Design the base of a waterproof RC servo. It shuts the electronics in and takes the heads of the screws that clamp the whole case. z is measured up from the base, x from the middle toward the output.

The case above ends at z 2.7, is 39.6 × 19.6 outside and has 1.2 walls with its corners cut off inside the screws. A silicone O-ring, bore 29.5 and cord 0.7, seals the seam. Four 2 × 30 screws with heads 3 × 0.6 stand on 35.2 × 15.2; their blind holes end at z 31.6, and no head may stand proud.

The motor, 15 across at x -10.45, reaches down to z 2.2 and its rear terminals to z 1.5. A circuit board 17 wide, parts down, needs support at z 4.0, under case ribs at x -1.2 and 11.5 that start 7.65 from the centre line.

It must keep water out at 1 m depth. Yearly need: 200,000.

The cover is a shallow tray in glass-filled nylon, moulded in a two-plate tool and gated in the rear wall so that the underside stays flat. Its floor is 1.3 thick, which leaves 0.2 under the motor's terminals.

The O-ring lies in a groove 0.55 deep, so the 0.7 cord is squeezed by 0.15 when the cover seats on the land outside it. The groove runs inside the screws, which therefore need no seals. A tongue 0.9 high keeps the ring in place and centres the cover across the case; it ends beside the motor. Lengthwise it only stops the cover from moving toward the output; toward the rear the screws hold it, with 0.1 of play in their 2.2 holes.

Four posts, 1.2 × 1.1, rise to z 4.0 under the case's ribs and carry the board, with 2.7 of room for its parts. The screw heads sit in 3.2 counterbores 0.8 deep, so they end 0.2 inside the base and their tips stay 0.8 short of the bottom of their holes.

The part in CadQuery (millimetres):

```python
"""Bottom cover."""

import math
import cadquery as cq

CASE_L, CASE_W, CORNER_R = 40, 20, 1.5
SEAM_Z = 24.5
BASE_SEAM_Z, FLOOR, BASE_EDGE_R = 2.7, 1.3, 0.5  # bottom cover
DRAFT = 0.5
RIB_DRAFT = 1
ROOT_R = 0.4
BASE_INSET = (SEAM_Z - BASE_SEAM_Z) * math.tan(math.radians(DRAFT))
CORNER_CUT = 4.45  # the rooms are octagons that pass inside the screws
OCTAGON_R = 3
SEAL_LAND = 0.4
SEAL_GROOVE_W = 0.85
SEAL_GROOVE_H = 0.55
TONGUE_T, TONGUE_H, TONGUE_CHAMFER = 0.85, 0.9, 0.2
SCREW_X, SCREW_Y = 35.2, 15.2
SCREW_NECK_D = 2.2
SCREW_SEAT_D = 3.2
SCREW_SEAT_Z = 0.8
# module, pinion teeth, wheel teeth
STAGE_1 = (0.3, 9, 52)  # motor pinion and first gear; here it only helps to place the motor
STAGE_4 = (0.6, 9, 27)  # third gear and output gear; likewise
centres = lambda module, pinion, wheel: module * (pinion + wheel) / 2
OUTPUT_X = 9.5
CENTRE_X = OUTPUT_X - centres(*STAGE_4)
MOTOR_X = CENTRE_X - centres(*STAGE_1)
MOTOR_D = 15
MOTOR_PLAY = 0.1
RIB_T = 1.0
TALL_RIB_T = 1.2
BOARD_Z = 4.0
BOARD_RESTS_X = (-1.2, 11.5)
BOARD_POST_Y = 7.9
BOARD_POST_W = 1.1
BOARD_POST_TIP = 0.3


def down(z):
    """A sketch plane at height z that faces down."""
    return cq.Workplane(cq.Plane((0, 0, z), xDir=(1, 0, 0), normal=(0, 0, -1)))


def outline(inset=0):
    """The case in plan."""
    return (
        cq.Sketch()
        .rect(CASE_L - 2 * inset, CASE_W - 2 * inset)
        .vertices()
        .fillet(CORNER_R - inset)
        .reset()
    )


def octagon(inset):
    """The case in plan with its corners cut off inside the screws: rooms, tongues and seals follow it."""
    return (
        cq.Sketch()
        .rect(CASE_L - 2 * inset, CASE_W - 2 * inset)
        .vertices()
        .chamfer(CORNER_CUT * math.sqrt(2) - inset * (2 - math.sqrt(2)))
        .reset()
        .vertices()
        .fillet(OCTAGON_R - inset)
        .reset()
    )


groove = BASE_INSET + SEAL_LAND
cover = (
    down(BASE_SEAM_Z)
    .placeSketch(outline(BASE_INSET))
    .extrude(BASE_SEAM_Z, taper=RIB_DRAFT)
    .faces("<Z")
    .edges()
    .fillet(BASE_EDGE_R)
)

# seal groove, tongue and tray
seal = down(BASE_SEAM_Z).placeSketch(octagon(groove)).extrude(SEAL_GROOVE_H)
tongue = (
    cq.Workplane("XY", origin=(0, 0, BASE_SEAM_Z - SEAL_GROOVE_H))
    .placeSketch(octagon(groove + SEAL_GROOVE_W))
    .extrude(SEAL_GROOVE_H + TONGUE_H)
    .faces(">Z")
    .edges()
    .chamfer(TONGUE_CHAMFER)
)
tray = (
    down(BASE_SEAM_Z + TONGUE_H)
    .placeSketch(octagon(groove + SEAL_GROOVE_W + TONGUE_T))
    .extrude(BASE_SEAM_Z + TONGUE_H - FLOOR, taper=RIB_DRAFT)
    .faces("<Z")
    .edges()
    .fillet(ROOT_R)
)
cover = cover.cut(seal).union(tongue).cut(tray)

# the tongue ends beside the motor
tongue_gap = cq.Workplane("XY", origin=(MOTOR_X - RIB_T - MOTOR_D, 0, BASE_SEAM_Z)).box(
    MOTOR_D, CASE_W, TONGUE_H, centered=(False, True, False)
)
# the motor's end dips into the tray
motor = (
    cq.Workplane("XY", origin=(MOTOR_X, 0, FLOOR + ROOT_R))
    .circle(MOTOR_D / 2 + MOTOR_PLAY)
    .extrude(BASE_SEAM_Z)
)
cover = cover.cut(tongue_gap).cut(motor)

# four posts under the ribs of the middle case; the folded wires press the board on them
posts = (
    cq.Workplane("XY", origin=(0, 0, FLOOR))
    .pushPoints([(x, y) for x in BOARD_RESTS_X for y in (-BOARD_POST_Y, BOARD_POST_Y)])
    .rect(TALL_RIB_T, BOARD_POST_W)
    .extrude(BOARD_Z - FLOOR, taper=RIB_DRAFT)
)
cover = cover.union(posts).faces(">Z").edges().chamfer(BOARD_POST_TIP)

result = (
    cover.faces("<Z")
    .workplane(origin=(0, 0, 0))
    .rarray(SCREW_X, SCREW_Y, 2, 2)
    .cboreHole(SCREW_NECK_D, SCREW_SEAT_D, SCREW_SEAT_Z, BASE_SEAM_Z)
)
```
